Between the two legs of a truck's sensor tower lies the opening to the battery plug. It needs a hinged lid that one hand can lift and that stays up. x is forward from the steering axis, z from the floor.

The legs' inner faces are 700 mm apart. Their foot plates, top at z = 942, reach in to y = ±306 and can carry the lid's sides. The opening runs from x = 273 to 520. Two torque hinges of 8 N m each turn about x = 235, z = 958, and open 100°. Their leaves touch the lid from below at z = 978, with M6 at x = 255 and 292, y = ±212. A separate 6 mm strip lies on top of the lid over those screws. A bow handle with two M5, 120 mm apart, goes on the front at z = 962.

Dry halls, 60 a year.

The lid is a shallow tray of 2 mm DC01, lasered, bent and powder coated. The strip above the hinges spreads the screws' pull, so the sheet itself can stay thin and light.

The top is 692 mm wide, 4 mm clear of each leg, and runs from x = 225 to 528. Side lips 38 mm deep stand on the foot plates. The front lip ends 2 mm higher, so the lid rests on its sides alone. The lips stiffen the sheet, and the front one takes the handle.

There is no rear lip, and the side lips start at x = 245, ahead of the hinge axis, so no lip swings down behind it. The front corners stay open, which saves welding and grinding.

The sheet weighs about 4 kg and the strip 3 kg. Together they pull with roughly 7 N m about the hinge; the two hinges hold 16 N m, so the lid stays where it is left.

CAD program (FreeCAD, mm):

```python
"""Battery lid."""

import FreeCAD as App
import Part
from FreeCAD import Vector


def grid(us, vs):
    return [(u, v) for u in us for v in vs]


def pair(v):
    return (-v, v)


EDGE_BREAK = 0.3  # on cut edges that a hand meets: large pieces are brushed before they are coated, small ones tumbled
RAIL_TOP = 930
SHEET_T = 2
BEND_R = 2  # inside radius
LID_TOP = 980
LID_X = (225, 528)
LID_HALF = 346
LID_HINGE_Y = 212
LID_SCREWS = grid((255, 292), pair(LID_HINGE_Y))
LID_HANDLE_Z, LID_HANDLE_YS = 962, pair(60)
FOOT_T = 12
FOOT_TOP = RAIL_TOP + FOOT_T


def block(x0, x1, half, z0, z1, radius, is_bend):
    """A box across the middle, with its bent edges rounded."""
    box = Part.makeBox(x1 - x0, 2 * half, z1 - z0, Vector(x0, -half, z0))
    return box.makeFillet(radius, [e for e in box.Edges if is_bend(e.CenterOfMass)])


def at_sides(p):
    return p.z > LID_TOP - SHEET_T - 0.1 and abs(p.y) > LID_HALF - SHEET_T - 0.1


def at_front(p):
    return p.z > LID_TOP - SHEET_T - 0.1 and p.x > LID_X[1] - SHEET_T - 0.1


def on_bend_line(p):
    """Whether an edge centred at p is where a flat runs smoothly into a bend."""
    reach = SHEET_T + BEND_R
    return (
        abs(p.z - (LID_TOP - reach)) < 0.01
        or abs(abs(p.y) - (LID_HALF - reach)) < 0.01
        or abs(p.x - (LID_X[1] - reach)) < 0.01
    )


def break_edges(sheet, thick, size):
    """Chamfers a sheet's outline on both sides, but not the small screw holes."""
    edges = [
        e for e in sheet.Edges
        if e.Length > thick + size and not e.isClosed() and not on_bend_line(e.CenterOfMass)
    ]
    return sheet.makeChamfer(size, edges)


# top with the two side flanges
x0, x1 = LID_X[0] + 20, LID_X[1] - 6
sides = block(x0, x1, LID_HALF, FOOT_TOP, LID_TOP, BEND_R + SHEET_T, at_sides)
sides = sides.cut(block(x0, x1, LID_HALF - SHEET_T, FOOT_TOP, LID_TOP - SHEET_T, BEND_R, at_sides))

# top with the front flange
x0, x1 = LID_X
half = LID_HALF - 7
front = block(x0, x1, half, FOOT_TOP + 2, LID_TOP, BEND_R + SHEET_T, at_front)
front = front.cut(block(x0, x1 - SHEET_T, half, FOOT_TOP + 2, LID_TOP - SHEET_T, BEND_R, at_front))

lid = sides.fuse(front).removeSplitter()

for x, y in LID_SCREWS:
    lid = lid.cut(Part.makeCylinder(7 / 2, 10, Vector(x, y, LID_TOP - 6)))
for y in LID_HANDLE_YS:
    lid = lid.cut(Part.makeCylinder(6 / 2, 10, Vector(LID_X[1] - 6, y, LID_HANDLE_Z), Vector(1, 0, 0)))

result = break_edges(lid, SHEET_T, EDGE_BREAK)
Part.show(result)
```
